Two thin brake discs are screwed to the rear end of a spindle, and a standing plate reaches in between them from outside. This part keeps the discs at their distance. One lies between the spindle's end and the first disc, the other between the discs.
- Standing plate: 0.5 mm thick, 126 mm bore. It needs 0.25 mm of free gap on both sides.
- The housing's friction face lies 0.75 mm behind the spindle's end, and needs the same gap to the first disc.
- Twelve M5 screws on a 60 mm circle pass through the whole pack.
- A 44 mm cylinder neck passes through the middle.
- The discs have openings from 82 mm diameter outward, and must be free to bend there.
- The front one also pushes on a sleeve round the spindle, 70 mm inside and 77 mm outside, with 3 kN.
- Brake torque through the pack: up to 150 N m.
- Two per table, so 800 a year.

Thickness is what matters here. Between the discs, the standing plate and its two gaps need 0.5 + 2 × 0.25 = 1.0 mm. The first disc must stand 0.75 + 0.25 = 1.0 mm behind the spindle's end. So the spacer is 1.0 mm thick in both places. An error in it goes straight into gaps of only 0.25 mm. It is therefore laser-cut from flat spring steel and can be ground where the pack needs it.

The outside diameter is 78 mm. That covers the whole 77 mm sleeve, so the front spacer can press on it, and it ends 2 mm inside the discs' openings, which leaves the discs free to bend.

The 44.5 mm bore clears the cylinder neck by 0.25 mm all round. Twelve 5.5 mm holes take the screws, with 5 mm of steel toward the bore and 6.25 mm toward the rim. Both spacers are the same, so they cannot be mixed up at assembly.

CAD program (CadQuery, mm):

```python
"""Disc spacer."""

import cadquery as cq

CLEAR = {4: 4.5, 5: 5.5, 6: 6.6, 8: 9, 10: 11}  # ISO 273 clearance holes

REGISTER_D = 44
BRAKE_T = 0.5
BRAKE_GAP = 0.25
SPACER_T = BRAKE_T + 2 * BRAKE_GAP
HOLDER_D = 78
SCREW_SIZE, SCREW_CIRCLE_D, SCREW_COUNT = 5, 60, 12
bore = REGISTER_D + 0.5
od = HOLDER_D
thick = SPACER_T

result = (
    cq.Workplane("XY")
    .circle(od / 2)
    .circle(bore / 2)
    .polarArray(SCREW_CIRCLE_D / 2, 0, 360, SCREW_COUNT)
    .circle(CLEAR[SCREW_SIZE] / 2)
    .extrude(thick)
)
```
